Design the outer shell and propeller guard of a 49 g indoor toy quadcopter. Datum: floor z = 0, x forward, origin amid the rotors; mm.

- Propellers: 55 across, axes at (±43.1, ±43.1), blades about z = 30 to 32.5. A wall hit at 3 m/s must not reach them.
- Hub below: supports the shell at z = 23.5. Screws 1.4 × 6 come up at (11, ±22) and (-8, ±22), heads seated at z = 22.5. Round each screw a cup, 5 across and 3.1 inside, stands up to z = 24.5 and takes the shell's boss.
- Electronics: within 20 of the origin up to z = 31, and from there up to z = 39 also within 9 of the centre line; a 2.4 GHz aerial runs aft to x = -27.
- Two 3 mm lamps face forward at y = ±7.2, z = 26.5, their 3.8 flanges from x = 67.2 to 68.2. A keeper plate holds them from below, top face z = 24.1, with a 1.4 × 4 screw at (65.5, 0).

The box allows 200 × 200 × 55. Every gram costs flight time. We build 60,000 a year.

A wall strike carries 0.049 × 3² / 2 = 0.22 J, which the shell should absorb by bending. PP does that without cracking, is lighter than nylon and lets the radio through. The wall is 0.7 mm.

Four rings, 3.6 mm wide and hollow below, surround the propellers. Their outer edges stand about 13 mm beyond the blade tips, so to stop the wall short of them the shell must push back with at least 17 N on average. If it bends less than 13 mm, the force is higher. How far it bends is not yet known: first mouldings must be flown into a wall at 3 m/s before release. Arched webs join the rings to a hump over the electronics.

At this volume one injection mould pays, and everything is shaped to open straight up and down: rings lean 3°, openings at least 5°. The lamps would normally need a slide. Here a hood covers each from above and a saddle supports it in front, leaving the rest to the keeper. The mould's halves meet in each lamp's window, at x = 69.2. On an upright face they would rub and flash, so this one leans back by 4°, which is 0.2 mm over its height of 2.9 mm.

The four bosses over the hub are only 2.8 mm thick at their tips, so four gussets brace each. Standing 11 mm ahead of the origin and 8 mm behind it, they let the shell seat one way only.

The model, in build123d:

```python
"""Canopy."""

import functools
import math
from build123d import *

WALL = 0.7
RIM_Z = 23.5  # the lower edge, and the parting of the mould
RING_TOP, RING_W, RING_ROUND, RING_DRAFT = 28.7, 3.6, 1.7, 3
FRONT_RING, REAR_RING = (44.3, 45.2, 36.1), (-43.3, 42.6, 37.3)  # centre and inside radius
FLANK = (-65, 127.4, 120)  # the flatter arc with which the hump's tail stands into the rear openings
OPENING_DRAFT, NECK_LEAN, OPENING_ROUND = 5, 18, 0.5  # the front openings lean further where they pass the neck
WING = (2, -15, 100, 90, 70)  # centre and radius of a web's outer edge, its heading and its span in degrees
NOSE = (-8, 0, 94, 0, 56)
TAIL = (-14.5, 0, 74, 180, 64)
WING_EDGE = [(70, 31.3), (50, 31.3), (30, 31.2), (16, 30.8), (8, 30.3), (4, 29.7), (1.7, 28.4), (0.5, 26.2), (0, 22.5)]  # in from the edge, height
NOSE_EDGE = [(56, 29.5), (40, 29.5), (26, 29.5), (16, 29.35), (9, 28.9), (5, 28.3), (2.3, 27), (0.7, 24.8), (-0.1, 22.5)]
TAIL_EDGE = [(44, 31.7), (32, 31.7), (22, 31.7), (14, 31.5), (8, 30.9), (4.4, 29.8), (2, 28), (0.6, 25.6), (-0.1, 22.5)]
BUMPER_SPAN, BUMPER_IN, BUMPER_STEP, BUMPER_TURN = 28, 4, 0.7, 0.5  # the sunk strip along each side: degrees, width, depth, degrees aft
HUMP = [(-68, 9, 29.4), (-58, 12.5, 33.1), (-48, 15, 36.6), (-38, 18, 39.8), (-28, 20.4, 42.2), (-18, 22, 43.7), (-8, 23, 44.4), (2, 23.2, 44.2),
        (12, 22.2, 43.2), (21, 19.6, 41.4), (28, 16.6, 39), (33, 13.8, 36.2), (37, 11, 32.8), (40, 8.4, 29.4), (42, 6.4, 26.6)]  # x, half width, crest
HUMP_BLEND, FIN_BLEND, SCOOP_ROUND = 1.5, 0.5, 0.4
FIN_R, FIN_W, FIN_Z, FIN_LEAN = 12.5, 4.6, 20.5, 6
FINS = [(-78.8, 0, 0), (-77.3, 13.6, -8), (-77.3, -13.6, 8)]  # x, y, splay
SCOOP_X, LAMP_Y, LAMP_Z = 74.8, 7.2, 26.5
SCOOP = [(24.3, 7.6, 1.5), (25, 8.8, 2.5), (26.6, 9.4, 3.3), (31, 9.8, 4.1)]  # height, half length, half width
HOOD_X, HOOD_LIP, SADDLE_L, SADDLE_TOP = 69.2, 1, 1.8, 25.9
SHUT_OFF = 4  # degrees that the hood's front leans back, where the mould's halves shut on each other in the lamp's window
PIP_D, PIP_H, PIP_TURN = 1.8, 0.3, 50
SPINE_PIPS = [(52, 29.5), (-64, 31.7)]  # x, height
CANOPY_BOSS_XS, CANOPY_BOSS_Y = (11, -8), 22  # over the hub's screws; unlike fore and aft, so the canopy seats one way only
CANOPY_BOSS_D, CANOPY_PILOT_L, GUSSET_L, GUSSET_Z, GUSSET_ROOT = 2.8, 7.1, 11, 24.8, 40
FORK_X, FORK_L, FORK_GAP, FORK_Z = 47.5, 3, 1.1, 25.5
LAMP_D = 3
LAMP_FLANGE_D = 3.8
PILOT_D = 1.1
KEEPER_X = 65.5
KEEPER_TOP = 24.1
KEEPER_PILOT_L = 4.6
DRAFT = 1
LEAD_IN = 0.3
GRIP = 0.03
BASE = (Align.CENTER, Align.CENTER, Align.MIN)


def lean(height, degrees=DRAFT):
    return height * math.tan(math.radians(degrees))


def turned(x, y, degrees):
    return tuple(Vector(x, y).rotate(Axis.Z, degrees))[:2]


CANOPY_SCREWS = [(x, s * CANOPY_BOSS_Y) for x in CANOPY_BOSS_XS for s in (1, -1)]
RINGS = [(x, s * y, r) for x, y, r in (FRONT_RING, REAR_RING) for s in (1, -1)]


def pilot(length):
    """A cored hole for a thread-forming screw, along +z from its mouth, with a lead-in."""
    r, taper = PILOT_D / 2, lean(length, 0.6) / 2
    with BuildPart() as hole:
        with BuildSketch(Plane.XZ):
            Polygon((0, 0), (r + LEAD_IN / 2, 0), (r + taper, LEAD_IN), (r - taper, length), (0, length), align=None)
        revolve(axis=Axis.Z)
    return hole.part


def deck(edge, arc, inset):
    """A web between two rings: its section, swung about the centre of its outer edge."""
    x, y, r, heading, span = arc
    line = Edge.make_spline([Vector(r - d, z) for d, z in edge], [Vector(1, 0), Vector(0.08, -1)])
    marks = [line.param_at_point(Vector(r - d, z)) for d, z in edge]
    marks = [a + (b - a) * f for a, b in zip(marks, marks[1:]) for f in (0, 0.5)] + [1]
    points = [line @ t + (line % t).rotate(Axis.Z, -90) * inset for t in marks]
    with BuildPart() as web:
        with BuildSketch(Plane.XZ):
            with BuildLine():
                Spline(*points)
                Polyline(points[-1], (points[-1].X, RIM_Z - 3), (points[0].X, RIM_Z - 3), points[0])
            make_face()
        revolve(axis=Axis.Z, revolution_arc=span)
    return Pos(x, y) * Rot(0, 0, heading - span / 2) * web.part


def wing(inset):
    """The left web, with its sunk bumper strip."""
    x, y, r, heading, _ = WING
    with BuildPart() as strip:
        with BuildSketch(Plane.XZ):
            reach = r - BUMPER_IN - inset
            Polygon((reach + 0.6, RIM_Z - 4), (r + 5, RIM_Z - 4), (r + 5, 35), (reach - 0.3, 35), align=None)
        span = BUMPER_SPAN + 2 * math.degrees(inset / r)
        revolve(axis=Axis.Z, revolution_arc=span)
    sunk = Pos(x, y) * Rot(0, 0, heading + BUMPER_TURN - span / 2) * strip.part - deck(WING_EDGE, WING, inset + BUMPER_STEP)
    return deck(WING_EDGE, WING, inset) - sunk


def hump(inset):
    centre = RIM_Z - 1
    with BuildPart() as dome:
        for k, (x, half, crest) in enumerate(HUMP):
            a, b = HUMP[max(k - 1, 0)], HUMP[min(k + 1, len(HUMP) - 1)]
            wide, high = (inset * math.hypot(1, (b[i] - a[i]) / (b[0] - a[0])) for i in (1, 2))
            with BuildSketch(Plane.YZ.offset(x)):
                with Locations((0, centre)):
                    Ellipse(half - wide, crest - centre - high)
        loft()
    return dome.part


def ring_disc(r, inset):
    foot, high = r + RING_W - inset, RING_TOP - inset
    with BuildPart() as disc:
        with BuildSketch(Plane.XZ) as section:
            Polygon((0, RIM_Z - 2), (foot + lean(2, RING_DRAFT), RIM_Z - 2), (foot - lean(high - RIM_Z, RING_DRAFT), high), (0, high), align=None)
            fillet(section.vertices().group_by(Axis.Y)[-1].sort_by(Axis.X)[-1], RING_ROUND - inset)
        revolve(axis=Axis.Z)
    return disc.part


def fin(inset):
    """A rib with a fully rounded back, standing out of the tail."""
    r, round_r = FIN_R - inset, FIN_W / 2 - inset
    dx, half = turned(round_r, 0, 90 - FIN_LEAN)
    side = r - round_r + dx
    with BuildPart() as blade:
        with BuildSketch():
            with BuildLine():
                Polyline((side, half), (0, half + lean(side, FIN_LEAN)), (0, -half - lean(side, FIN_LEAN)), (side, -half))
                ThreePointArc((side, -half), (r, 0), (side, half))
            make_face()
        revolve(axis=Axis.Y)
    return blade.part


def opening(x, y, r):
    below, above = 5, 25
    with BuildPart() as cone:
        with Locations(Location((x, y, RIM_Z - below), math.copysign(90, y))):
            Cone(r - lean(below, OPENING_DRAFT), r + lean(above, OPENING_DRAFT), below + above, align=BASE)
    return cone.part


def front_opening(x, y, r):
    with BuildPart() as funnel:
        for rise in (0, 25):
            outer, inner = lean(rise, OPENING_DRAFT), lean(rise, NECK_LEAN) + 0.1
            with BuildSketch(Plane.XY.offset(RIM_Z + rise)):
                with Locations((x, y - math.copysign(inner - outer, y) / 2)):
                    Ellipse(r + (outer + inner) / 2, r + outer, rotation=math.copysign(90, y))
        loft(ruled=True)
    return funnel.part


@functools.cache
def openings(inset):
    front = [front_opening(x, y, r + inset) for x, y, r in RINGS[:2]]
    rear = [opening(x, y, r + inset) & opening(FLANK[0], math.copysign(FLANK[1], y), FLANK[2] + inset) for x, y, r in RINGS[2:]]
    return front + rear


def tunnel(d, x_end, back=0):
    """An arch over a lamp, open below, from behind the lamp to x_end, where its face leans back by so many degrees."""
    with BuildPart() as arch:
        with BuildSketch(Plane.YZ.offset(x_end + 1)):
            with BuildLine():
                Polyline((d / 2, LAMP_Z), (d / 2 + 0.1, RIM_Z - 3), (-d / 2 - 0.1, RIM_Z - 3), (-d / 2, LAMP_Z))
                ThreePointArc((-d / 2, LAMP_Z), (0, LAMP_Z + d / 2), (d / 2, LAMP_Z))
            make_face()
        extrude(amount=-9)
        split(bisect_by=Plane((x_end, 0, LAMP_Z), x_dir=(0, 1, 0), z_dir=(-1, 0, -lean(1, back))))
    return arch.part


def scoop(inset):
    """A lamp's recess. The hood holds the lamp from above, the saddle and the keeper from below, so the mould needs no slide."""
    seat = LAMP_D - 2 * GRIP
    with BuildPart() as bowl:
        for k, (z, long, wide) in enumerate(SCOOP):
            with BuildSketch(Plane.XY.offset(z - (inset * 1.3, inset / 2, 0, 0)[k])):
                with Locations((SCOOP_X, 0)):
                    Ellipse(long + inset, wide + inset)
        loft()
        if inset:
            add([tunnel(LAMP_FLANGE_D + 0.1, HOOD_X - HOOD_LIP), tunnel(seat, HOOD_X, SHUT_OFF)], mode=Mode.SUBTRACT)
        else:
            add(tunnel(LAMP_FLANGE_D + 0.1 + 2 * WALL, HOOD_X, SHUT_OFF), mode=Mode.SUBTRACT)
            with BuildSketch(Plane.YZ.offset(HOOD_X)):
                with Locations((0, SADDLE_TOP)):
                    Rectangle(10, 3, align=(Align.CENTER, Align.MAX))
                with Locations((0, LAMP_Z)):
                    Circle(seat / 2, mode=Mode.SUBTRACT)
            extrude(amount=SADDLE_L, mode=Mode.SUBTRACT)
    return bowl.part


@functools.cache
def canopy_features(inset):
    """The hump, the four webs (left, right, nose, tail), the fins and the scoops, each in its place."""
    left = wing(inset)
    webs = [left, left.mirror(Plane.XZ), deck(NOSE_EDGE, NOSE, inset), deck(TAIL_EDGE, TAIL, inset)]
    fins = [Location((x, y, FIN_Z), splay) * Rot(0, 90, 0) * fin(inset) for x, y, splay in FINS]
    return hump(inset), webs, fins, [Pos(0, s * LAMP_Y) * scoop(inset) for s in (1, -1)]


@functools.cache
def canopy_form(inset):
    dome, webs, fins, scoops = canopy_features(inset)
    discs = [Location((x, y), math.degrees(math.atan2(-y, -x))) * ring_disc(r, inset) for x, y, r in RINGS]
    with BuildPart() as form:
        add([dome, *webs, *discs, *fins])
        split(bisect_by=Plane.XY.offset(RIM_Z))
        add(openings(inset) + scoops, mode=Mode.SUBTRACT)
    return form.part


def crease(these, those):
    """Picks the edges above the rim in which one of these features meets one of those."""
    def lies_on(point, features):
        return any(feature.shell().distance_to(point) < 0.01 for feature in features)

    return lambda edge: (edge @ 0.5).Z > RIM_Z + 0.1 and lies_on(edge @ 0.5, these) and lies_on(edge @ 0.5, those)


def tops_an_opening(edge):
    middle = edge @ 0.5
    return middle.Z > RING_TOP - 1 and abs((edge % 0.5).Z) < 0.9 and any(hole.distance_to(middle) < 0.01 for hole in openings(0))


def pips():
    """Two on the spine, and one at each ring's outer corner."""
    spots = [(x, 0, z) for x, z in SPINE_PIPS]
    for x, y, r in RINGS:
        dx, dy = turned(r + RING_W * 0.42, 0, PIP_TURN)
        spots.append((x + math.copysign(dx, x), y + math.copysign(dy, y), RING_TOP))
    return spots


@functools.cache
def canopy_outside():
    dome, (left, right, nose, tail), fins, scoops = canopy_features(0)
    with BuildPart() as outside:
        add(canopy_form(0))
        fillet(outside.edges().filter_by(crease([dome], [left, right, nose])), HUMP_BLEND)
        fillet(outside.edges().filter_by(tops_an_opening), OPENING_ROUND)
        fillet(outside.edges().filter_by(crease([tail], fins)), FIN_BLEND)
        fillet(outside.edges().filter_by(crease([nose], scoops)), SCOOP_ROUND)
        with Locations(*[(x, y, z - 0.3) for x, y, z in pips()]):
            Cone(PIP_D / 2, PIP_D / 3, PIP_H + 0.3, align=BASE)
    return outside.part


def rib(tip, root, tip_long, root_long):
    """A drafted rib along x that hangs from the canopy's roof."""
    with BuildPart() as blade:
        for z, long in ((tip, tip_long), (root, root_long)):
            with BuildSketch(Plane.XY.offset(z)):
                Rectangle(long, WALL + 2 * lean(z - tip, 0.6))
        loft()
    return blade.part


@functools.cache
def canopy_room():
    gusset = rib(GUSSET_Z, GUSSET_ROOT, CANOPY_BOSS_D - 0.4, GUSSET_L)
    with BuildPart() as room:
        add(canopy_form(WALL))
        with Locations(*CANOPY_SCREWS):  # four gussets for the boss over each of the hub's screws
            add([gusset, Rot(0, 0, 90) * gusset], mode=Mode.SUBTRACT)
        for spots, tip, deep in ((CANOPY_SCREWS, RIM_Z, CANOPY_PILOT_L), ([(KEEPER_X, 0)], KEEPER_TOP, KEEPER_PILOT_L)):
            with Locations(*[(x, y, tip) for x, y in spots]):
                Cone(CANOPY_BOSS_D / 2, CANOPY_BOSS_D / 2 + lean(GUSSET_ROOT - tip), GUSSET_ROOT - tip, align=BASE, mode=Mode.SUBTRACT)
                add(pilot(deep))
        with Locations((FORK_X, 0)), GridLocations(0, FORK_GAP + WALL, 1, 2):  # a fork that pinches the lamps' leads
            add(rib(FORK_Z, RING_TOP + 0.5, FORK_L, FORK_L + 0.4), mode=Mode.SUBTRACT)
    return room.part


with BuildPart() as canopy:
    add(canopy_outside())
    add(canopy_room(), mode=Mode.SUBTRACT)

result = canopy.part
```
